A rocking arm under a transport cart swings 2.6 degrees each way on a pin. The arm has two PTFE-lined bushes of 20 mm bore. Distances run inward from the outer face of the outer support.

- Outer support: 8 mm plate, from 0 to 8. Inner support: 4 mm wall, from 110 to 114. Both are reamed in line to 20 H7.
- Bush centres at 20 and 98. The first pushes up with 3.7 kN at worst; the second then pulls down with 0.9 kN.
- A 4 mm keeper plate is screwed onto the outer face. Its straight lower edge lies 6.1 mm above the pin's axis, and must stop the pin from sliding and turning.
- Cables pass 5 mm beyond the inner wall.
- The pin goes in from outside, and comes out for service.
- Dusty floor air, no greasing. 400 a year.

Dry bushes want a hard, smooth pin, so I start from hardened shafting and grind it to 19.96 mm. That slides through both H7 holes by hand.

The length is 126 mm. It passes the inner wall by 2 mm, which keeps it off the cables, and stands 10 mm out of the outer plate so that the keeper has something to grip.

The load sits close to the outer support: 3.7 kN x 16 x 92/108 gives 50 N m. A solid 20 mm section has 785 mm³, so the stress is 64 MPa.

One slot, 4.4 mm wide and 4 mm deep, takes the keeper's edge. Its flat floor stops turning and its sides stop sliding, so no head, thread or circlip is needed. It starts at the outer support's face, outside the loaded span. Chamfers of 1 mm lead the pin through the bushes.

CAD program (CadQuery, mm):

```python
"""Pivot pin. Its origin lies in the outer support's outer face, where the keeper enters its slot; z points outward, so distances inward are negative"""

import cadquery as cq

PIVOT_D = 20
PIN_D = 19.96
PIN_OUT = 10
PIN_IN = 2
KEEPER_SLOT = 4.4
KEEPER_BITE = 4
FRAME_T = 4
TUB_X = 88
TUB_IN = TUB_X - FRAME_T
LUG_X = 190
LUG_T = 8
PIN_FROM, PIN_TO, PIN_CHAMFER = TUB_IN - PIN_IN - LUG_X - LUG_T, PIN_OUT, 1

keeper_slot = cq.Workplane("XY", origin=(0, PIVOT_D / 2 - KEEPER_BITE, 0)).box(
    PIVOT_D, PIVOT_D, KEEPER_SLOT, centered=(True, False, False)
)

pin = (
    cq.Workplane("XY", origin=(0, 0, PIN_FROM))
    .circle(PIN_D / 2)
    .extrude(PIN_TO - PIN_FROM)
    .edges("%CIRCLE")
    .chamfer(PIN_CHAMFER)
    .cut(keeper_slot)
)

result = pin
```
